The turning body of a sewer camera's head. Datum: its axis; z runs forward from the fixed carrier's face, y up; mm.

- Turns on two bearings 25 x 37 x 7, from z 51 and 72.9. Shaft seal 28 x 35 x 7 from z 41.5. A fixed collar ends at z 39.
- Gearmotor Ø16 x 36 behind z 80, axis at y 28.5. Its plate lies on z 80, on 3 mm dowels at (±21.5, 10).
- Gear Ø49 and a board 53 x 73 stand ahead of the plate, to z 93.6, and the board's leads to z 101; M3 posts at (±15, ±26).
- Arms on both sides at x ±33: M4 at y ±25, z 47, 61, 75 and y ±8, z 47; 4 mm dowels at y 0, z 54, 74.
- The camera sweeps back to z 112.
- Sealed front cover; M5 fill valve; 2.5 mm harness out at one side, in a rubber grommet Ø5.7 x 4 that is squeezed into a 5 mm hole.
- Gas at 0.85 bar, sewage outside; head about 2.1 kg.
- 150 a year.

Bearings, motor and arms all take their position from this piece, so it is milled from one block of 6061-T6, 66 x 84 x 62 mm, and anodised.

A chamber of 55 x 75 mm, 23 mm deep, holds gear and board. From its floor one bore takes both bearings, so they are in line. It stops on a web 2.5 mm thick; the seal sits against the web's other side, in its own seat from the rear.

The motor gets a blind hole 16.5 mm wide and 36.5 mm deep beside the bearings. This leaves 1.75 mm between the two bores and 2.5 mm behind the motor, and no opening to the water.

The front face has a groove for a 1.5 mm cord round the chamber and four M3 threads in the corners, outside the seal. The harness leaves through a 5 mm hole in one side. The fill valve sits underneath.

The model, in FreeCAD:

```python
"""Fork base."""

import FreeCAD as App
import Part
from FreeCAD import Vector


def pair(*points):
    return [(s * x, y) for x, y in points for s in (1, -1)]


def four(*points):
    return [(s * x, t * y) for x, y in points for t in (1, -1) for s in (1, -1)]


PITCH = {2: 0.4, 2.5: 0.45, 3: 0.5, 4: 0.7, 5: 0.8, 6: 1, 8: 1.25, 12: 1.5, 16: 1.5, 20: 1.5}
GROOVE = {1.5: (2.1, 1.15), 2: (2.7, 1.5)}  # O-ring cord: width and depth of its groove
LEAD_IN = 0.5
SLIP = 0.04
SEAL_W = 7  # twin-lip shaft seals
SPIGOT_D = 40
COLLAR_D = 42
COLLAR_L = 10
NECK_D = 50
FORK_W = 66
FORK_H = 84
FORK_R = 6
FORK_FROM = 41
FORK_TO = 103
TILT_AT = 165
CHAMBER, CHAMBER_FLOOR, FORK_SEAL_OFFSET = (55, 75, 20), 80, 2.1
FORK_SCREWS, FORK_POSTS, FORK_WIRE = four((27.5, 36.5)), four((15, 26)), 98
SPINDLE_STEPS = [(SPIGOT_D - SLIP, 0.3 - COLLAR_L), (COLLAR_D - SLIP, 0), (NECK_D, FORK_FROM - 2), (25, CHAMBER_FLOOR + 3)]
SLEEVE = (25 + SLIP, 28, 12)  # the hard track of the fork's seal
HEAD_MODULE = 0.5
HEAD_PINION_TEETH = 18
ROLL_TEETH = 96
ROLL_MOTOR_Y = HEAD_MODULE * (ROLL_TEETH + HEAD_PINION_TEETH) / 2
SMALL_MOTOR_D = 16
SMALL_MOTOR_L = 36
ROLL_WIRE = (-7.5, 33)
SMALL_MOTOR_ROOM = SMALL_MOTOR_D + 0.5
MOTOR_PLATE_DOWELS = pair((21.5, 10))  # they set the rotation's mesh
FORK_SHOULDER = SPINDLE_STEPS[-2][1] + SLEEVE[2]
FORK_SEAL_D, FORK_WEB_BORE = 35, 31  # seal and bearing stop on a web, each from its own side
CHEEK_SCREWS = [(x, s * y) for x, y in ((90, 25), (104, 25), (118, 25), (118, 8)) for s in (1, -1)]
CHEEK_DOWELS = [(91, 0), (111, 0)]


def top(z):
    return App.Placement(Vector(0, 0, z), App.Rotation())


def bottom(z):
    return App.Placement(Vector(0, 0, z), App.Rotation(Vector(1, 0, 0), 180))


def flank(s, x):
    """The face that looks along s * X; its own y is Z."""
    turn = App.Rotation(Vector(0, s, 0), Vector(0, 0, 1), Vector(s, 0, 0), "ZXY")
    return App.Placement(Vector(s * x, 0, 0), turn)


def front(y):
    """The face that looks along -Y; its own x and y are X and Z."""
    turn = App.Rotation(Vector(1, 0, 0), Vector(0, 0, 1), Vector(0, -1, 0), "ZXY")
    return App.Placement(Vector(0, y, 0), turn)


def sink(plane, points, d, depth, lead=0):
    """Round holes from a face, with a lead-in chamfer."""
    down = plane.Rotation.multVec(Vector(0, 0, -1))
    tools = []
    for x, y in points:
        start = plane.multVec(Vector(x, y, 0))
        tools.append(Part.makeCylinder(d / 2, depth, start, down))
        if lead:
            tools.append(Part.makeCone(d / 2 + lead, d / 2, lead, start, down))
    return tools


def tapped(plane, points, m, depth):
    """Blind threads, drilled two pitches deeper."""
    return sink(plane, points, m, depth) + sink(plane, points, m - PITCH[m], depth + 2 * PITCH[m])


def reamed(plane, points, d, depth):
    """Blind dowel holes, drilled 1 mm deeper."""
    return sink(plane, points, d, depth) + sink(plane, points, d - 0.2, depth + 1)


def rounded_block(z_from, z_to, width, height, radius, grow=0):
    """A block with rounded upright edges, centred on Z."""
    w, h = width + 2 * grow, height + 2 * grow
    block = Part.makeBox(w, h, z_to - z_from, Vector(-w / 2, -h / 2, z_from))
    upright = [e for e in block.Edges if e.BoundBox.ZLength > (z_to - z_from) / 2]
    return block.makeFillet(radius + grow, upright)


def seal_groove(z, outline, offset, cord):
    """An O-ring's groove around a rounded outline."""
    width, depth = GROOVE[cord]
    outer = rounded_block(z - depth, z, *outline, offset + width / 2)
    inner = rounded_block(z - depth, z, *outline, offset - width / 2)
    return outer.cut(inner)


def on_fork_side(points):
    return [(y, TILT_AT - x) for x, y in points]


floor = top(CHAMBER_FLOOR)
base = rounded_block(FORK_FROM, FORK_TO, FORK_W, FORK_H, FORK_R)

cuts = [
    rounded_block(CHAMBER_FLOOR, FORK_TO, *CHAMBER),
    seal_groove(FORK_TO, CHAMBER, FORK_SEAL_OFFSET, 1.5),
]
cuts += tapped(top(FORK_TO), FORK_SCREWS, 3, 7)
cuts += sink(floor, [(0, 0)], 37, CHAMBER_FLOOR - FORK_SHOULDER, LEAD_IN)
cuts += sink(floor, [(0, 0)], FORK_WEB_BORE, CHAMBER_FLOOR)
cuts += sink(bottom(FORK_FROM), [(0, 0)], FORK_SEAL_D, SEAL_W + LEAD_IN, LEAD_IN)
cuts += reamed(floor, MOTOR_PLATE_DOWELS, 3, 6)
cuts += sink(floor, [(0, ROLL_MOTOR_Y)], SMALL_MOTOR_ROOM, SMALL_MOTOR_L + 0.5)
cuts += sink(floor, [ROLL_WIRE], 5, SMALL_MOTOR_L + 0.5)
cuts += tapped(floor, FORK_POSTS, 3, 7.5)
for s in (1, -1):
    cuts += tapped(flank(s, FORK_W / 2), on_fork_side(CHEEK_SCREWS), 4, 10.2)
    cuts += reamed(flank(s, FORK_W / 2), on_fork_side(CHEEK_DOWELS), 4, 7)
cuts += sink(flank(-1, FORK_W / 2), [(0, FORK_WIRE)], 5, FORK_W / 4)
cuts += sink(front(-FORK_H / 2), [(0, FORK_WIRE - 3)], 5, FORK_H / 4)

for tool in cuts:
    base = base.cut(tool)

result = base.removeSplitter()
Part.show(result)
```
